A pair of ball bearings, 22 mm outside, fixes the vertical drive screw of a router in a block 30 mm wide, and stands 0.5 mm proud of it. This piece clamps their outer rings and keeps coolant out from below. The block has four M3 threads in a 21 mm square about the screw's axis. A shaft seal, 19 mm outside and 3 mm wide, must sit just below the bearings and run on a 12 mm collar that turns with the screw and reaches 5.5 mm below them. The screw can pull down on the bearings with 1,980 N; at the top of travel a soft ring, 16 by 30 mm, strikes the outer face with nearly the same force. 300 a year.

The collar's 5.5 mm limits the thickness: at 5 mm the cover stays 0.5 mm short of whatever turns beyond it. It is 30 mm square, as wide as the block, and milled from 6061-T6.

The seal's seat is bored 19 mm wide and 3.5 mm deep from the bearing side. With its lead-in the mouth is 20 mm, which leaves a ring 1 mm wide to press on the bearing's outer race. The cover touches only there, and a gap stays between it and the block, so the screws really clamp the bearings. A 13 mm hole clears the collar by 0.5 mm all round.

The heads of the four M3 screws are sunk 3.2 mm so that the soft ring meets a flat face. Pulled by the drive screw, each carries 1,980 / 4 = 495 N. The seat is plugged for anodising.

The model, in build123d:

```python
"""Z bearing cover, drawn upside down: the face on the bearings is at z = 0, and z points down in the machine."""

from build123d import *

CLEARANCE = {3: 3.4, 4: 4.5, 5: 5.5, 6: 6.6, 8: 9.0}
COUNTERBORE = {3: 6.5, 4: 7.5, 5: 9.5, 6: 11.0, 8: 15.0}
SINK = {3: 3.2, 4: 4.5, 5: 5.5, 6: 4.5, 8: 5.0}  # depth of a head's seat; M6 and M8 are button heads
LEAD_IN = 0.5
Z_SCREW = 12
Z_BLOCK = 30
Z_COVER = 5
Z_COVER_HOLES = 21
Z_SLEEVE_HOLE = 13
Z_SEAL = (Z_SCREW, 19, 3)
Z_SEAL_ROOM = 3.5
X, Y, Z = Vector(1, 0, 0), Vector(0, 1, 0), Vector(0, 0, 1)
STANDING = (Align.CENTER, Align.CENTER, Align.MIN)
HANGING = (Align.CENTER, Align.CENTER, Align.MAX)


def at(point, out=Z, along=None):
    return Plane(point, x_dir=along or (Y if abs(out.X) > 0.9 else X), z_dir=out).location


def grid(across, along, x=0, y=0):
    return [(x + i * across / 2, y + j * along / 2) for i in (-1, 1) for j in (-1, 1)]


def top(points, z):
    return [at((x, y, z)) for x, y in points]


def drill(places, d, depth):
    with Locations(*places):
        Cylinder(d / 2, depth, align=HANGING, mode=Mode.SUBTRACT)


def counterbore(places, m, thick, sink=None):
    drill(places, CLEARANCE[m], thick)
    drill(places, COUNTERBORE[m], sink or SINK[m])


def seat(place, d, depth):
    """A bored seat with its lead-in."""
    drill([place], d, depth)
    with Locations(place):
        Cone(d / 2 - LEAD_IN, d / 2 + LEAD_IN, 2 * LEAD_IN, align=HANGING, mode=Mode.SUBTRACT)


with BuildPart() as part:
    Box(Z_BLOCK, Z_BLOCK, Z_COVER, align=STANDING)
    seat(at((0, 0, 0), -Z), Z_SEAL[1], Z_SEAL_ROOM)
    drill(top([(0, 0)], Z_COVER), Z_SLEEVE_HOLE, Z_COVER)
    counterbore(top(grid(Z_COVER_HOLES, Z_COVER_HOLES), Z_COVER), 3, Z_COVER)

result = part.part
```
